The hollow side rails of a drone's frame have walls only 2 mm thick, too thin to take the bolted joint at each end. This part goes inside the rail's end and takes it. Datum: the rail's end, at mid-height, on the inner surface of its outer wall; x into the rail, y toward the other wall.

- Rail cavity: 16 mm wide, 56 mm high, with the scatter of a commercial section.
- A hub block outside is joined by two 8 mm dowels at x = 17 and 43, z = 0, and two M6 screws at x = 32.5, z = ±18.
- Moment in the rail's upright plane: 150 N m at full thrust, after the relief from the arms' own weight.
- Hub plates above and below each put one M4 screw in at x = 40, y = 8.
- A rubber cable liner, 12 × 25 mm, runs through the cavity at mid-height. It should be squeezed about 0.5 mm, to grip its cables.
- Needed: 2,400 a year.

The dowels stand 26 mm apart, so 150 N m loads each with 5.8 kN. In a 2 mm wall that would be 360 MPa. The insert puts a 4.6 mm web behind the wall. After the hole's lead-in and the dowel's own chamfer, a dowel bears on about 8 × 3.4 mm there, at 212 MPa, which 6061-T6 takes.

The liner needs the middle, so the section is a channel: the web lies on the outer wall, with a solid bar 15.3 mm high above and below. The bars give the M6 screws 12 mm of thread, and the M4 screws 9 mm. The space left for the liner is 24.4 × 11.4 mm, so it is squeezed 0.6 mm both ways.

It is extruded and sawn 50 mm long. At 15.4 × 55 mm it has 0.6 mm of play in width and 1 mm in height. The dowels place it, and epoxy fills the gap and passes the load into the rail.

Both dowels carry load, so their holes are reamed on the mill to a position of 0.02 mm.

The part in CadQuery (millimetres):

```python
"""Rail insert. The brief's datum lies at x = 186, y = 8, z = 0; here x runs out of the rail's end, and y toward its outer wall."""

import cadquery as cq

HUB_H = 60
RAIL_Y, RAIL_W, RAIL_WALL, RAIL_END = 156, 20, 2, 186
BLOCK_SPAN = (136, 288)
RAIL_SCREWS = [(153.5, z) for z in (-18, 18)]
RAIL_DOWELS = (143, 169)
RAIL_DOWEL = (8, 14)
CABLE_LINER = (12, 25)
LINER_SQUEEZE = 0.6
INSERT_WEB, INSERT_CHANNEL, INSERT_SCREW = RAIL_W - 2 * RAIL_WALL - CABLE_LINER[0] + LINER_SQUEEZE, CABLE_LINER[1] - LINER_SQUEEZE, (146, RAIL_Y)
INSERT_PLAY = (0.6, 1)  # in width and height, for the scatter of both extrusions: the dowels place an insert, and epoxy fills the gap
PITCH = {3: 0.5, 4: 0.7, 5: 0.8, 6: 1, 8: 1}
SIGNS = (-1, 1)


def tapped(body, plane, points, size, length):
    """A thread of that length; the core hole goes three pitches further."""
    return (
        body.copyWorkplane(cq.Workplane(plane))
        .pushPoints(points)
        .hole(size, length)
        .pushPoints(points)
        .hole(size - PITCH[size], length + 3 * PITCH[size])
    )


def dowel_hole(body, plane, points, d, depth):
    """Reamed H7, with a lead-in."""
    return body.copyWorkplane(cq.Workplane(plane)).pushPoints(points).cskHole(d, d + 0.8, 90, depth)


def both_sides(points):
    """Half an outline, completed across the x axis."""
    return [*points, *[(x, -y) for x, y in points[::-1]]]


INSERT_Y, INSERT_Z = RAIL_W / 2 - RAIL_WALL, (HUB_H - INSERT_PLAY[1]) / 2 - RAIL_WALL


def rail_insert_section():
    """Seen along the rail; its web lies on the outer wall, and the cable liner in its channel."""
    inner = INSERT_PLAY[0] - INSERT_Y
    return both_sides([(INSERT_Y, INSERT_Z), (inner, INSERT_Z), (inner, INSERT_CHANNEL / 2), (INSERT_Y - INSERT_WEB, INSERT_CHANNEL / 2)])


rail_insert = (
    cq.Workplane("YZ", origin=(BLOCK_SPAN[0], 0, 0))
    .polyline(rail_insert_section())
    .close()
    .extrude(RAIL_END - BLOCK_SPAN[0])
    .edges("|X")
    .edges(">>Y[-2]")
    .fillet(2)
    .edges("|X")
    .edges("<Y or >Y")
    .fillet(1)
)

# Holes from the outer wall; this plane's axes are z and x
outer = cq.Plane(origin=(0, INSERT_Y, 0), xDir=(0, 0, 1), normal=(0, 1, 0))
rail_insert = tapped(rail_insert, outer, [(z, x) for x, z in RAIL_SCREWS], 6, 12)
rail_insert = dowel_hole(rail_insert, outer, [(0, x) for x in RAIL_DOWELS], RAIL_DOWEL[0], INSERT_WEB + 3)

for s in SIGNS:
    end = cq.Plane(origin=(INSERT_SCREW[0], 0, s * INSERT_Z), xDir=(1, 0, 0), normal=(0, 0, s))
    rail_insert = tapped(rail_insert, end, [(0, 0)], 4, 9)

result = rail_insert
```
